Sixty trolleys a year each need one shaft to carry torque from a worm gearbox with a hollow output to a chain sprocket beside it. All distances are from the gearbox's flange face.

- Hollow output: 18 mm bore with a 6 mm keyway to DIN 6885, from 28 to 118 mm behind the face.
- Sprocket: 18 mm bore, the same keyway, hub from 18 to 46 mm in front. Pitch diameter 69.1 mm; the middle of its teeth is 42.4 mm in front.
- Between them the shaft passes a plate slot 28 mm wide and a 30 mm bore.
- Both hubs need a positive stop toward each other.
- Torque: 11 N m running, 25 N m peak, in both directions.
- The sprocket has no bearing of its own.
- Damp air.

The overhung sprocket governs. At 25 N m the chain pulls 25 / 0.0346 = 723 N, and it does so 70.4 mm from the mouth of the hollow output. That bends the 18 mm seat with 51 N m: 51,000 / 573 = 89 MPa, before the step's stress concentration. C45 carries that with a good margin.

The shaft is turned from 22.2 mm bright bar. The bar's own surface stays as a 46 mm long collar between the hubs: it stops both, and clears the 28 mm slot by 2.9 mm a side. Only the two 18 mm seats are turned, 90 and 28 mm long, each with a lead-in.

Closed keyways are milled 3.5 mm deep, for keys of 50 and 20 mm. The short key sees 2,780 N on about 14 × 2.5 mm, or 79 MPa. Neither keyway reaches the step, where bending is greatest.

The shaft is zinc-plated against damp, with the seats masked to keep their fit.

The model, in CadQuery:

```python
"""Motor shaft, along z. The gearbox's flange face is at z = 228.95, with the hollow output below it and the sprocket above."""

import cadquery as cq

THICK = 6.35
TUBE = 25.4
HALF = TUBE / 2
KEYS = {25: (8, 7, 4), 18: (6, 6, 3.5), 14: (5, 5, 3)}  # DIN 6885 by shaft: width, height, depth in the shaft
RING_Y = 248
CROSS_Y = 255
TRACK, PIPE, FLANGE_PLAY = 425, 51, 3
WHEEL_FLANGE = 10
WHEEL_Y = (TRACK + PIPE) / 2 + FLANGE_PLAY + WHEEL_FLANGE
SHIM = 2
CUP_L = 24
CUP_SHIM = 1
CUP_MOUTH = CROSS_Y - CUP_SHIM - CUP_L
RECESS = WHEEL_Y - CUP_MOUTH + SHIM
DRIVE_HUB = 28
DRIVE_SPACER = 19
DRIVE_REACH = DRIVE_SPACER + DRIVE_HUB
SPROCKET_Y = WHEEL_Y - RECESS + DRIVE_REACH
MOTOR_Y = RING_Y - HALF - THICK
OUTPUT = 18
OUTPUT_Y = (28, 118)
OUTPUT_KEY_Y, OUTPUT_KEY, HUB_KEY, COLLAR_BAR = 65, 50, 20, 22.225


def turned(profile):
    """Revolves corners (diameter, z) about z."""
    return (
        cq.Workplane("XZ")
        .polyline([(d / 2, z) for d, z in profile])
        .close()
        .revolve(360, (0, 0), (0, 1))
    )


def keyseat(d, middle, length):
    """The cutter of a closed keyway on a shaft's +x side."""
    width, height, depth = KEYS[d]
    floor = cq.Plane(origin=(d / 2 - depth, 0, middle), xDir=(0, 0, 1), normal=(1, 0, 0))
    return cq.Workplane(floor).slot2D(length, width).extrude(height)


def shaft_profile(*steps):
    """The outline of a shaft from its steps (diameter, from, to), with a lead-in at each end."""
    line = [point for d, a, b in steps for point in ((d, a), (d, b))]
    (d0, z0), (d1, z1) = line[0], line[-1]
    return [(d0 - 2, z0), (d0, z0 + 1), *line[1:-1], (d1, z1 - 1), (d1 - 2, z1)]


MOTOR_SHAFT = shaft_profile(
    (OUTPUT, MOTOR_Y - OUTPUT_Y[1], MOTOR_Y - OUTPUT_Y[0]),
    (COLLAR_BAR, MOTOR_Y - OUTPUT_Y[0], SPROCKET_Y - DRIVE_HUB),
    (OUTPUT, SPROCKET_Y - DRIVE_HUB, SPROCKET_Y),
)
MOTOR_KEYS = [(OUTPUT, MOTOR_Y - OUTPUT_KEY_Y, OUTPUT_KEY), (OUTPUT, SPROCKET_Y - DRIVE_HUB / 2, HUB_KEY)]

result = turned([(0, MOTOR_SHAFT[0][1]), *MOTOR_SHAFT, (0, MOTOR_SHAFT[-1][1])])
for d, middle, length in MOTOR_KEYS:
    result = result.cut(keyseat(d, middle, length))
```
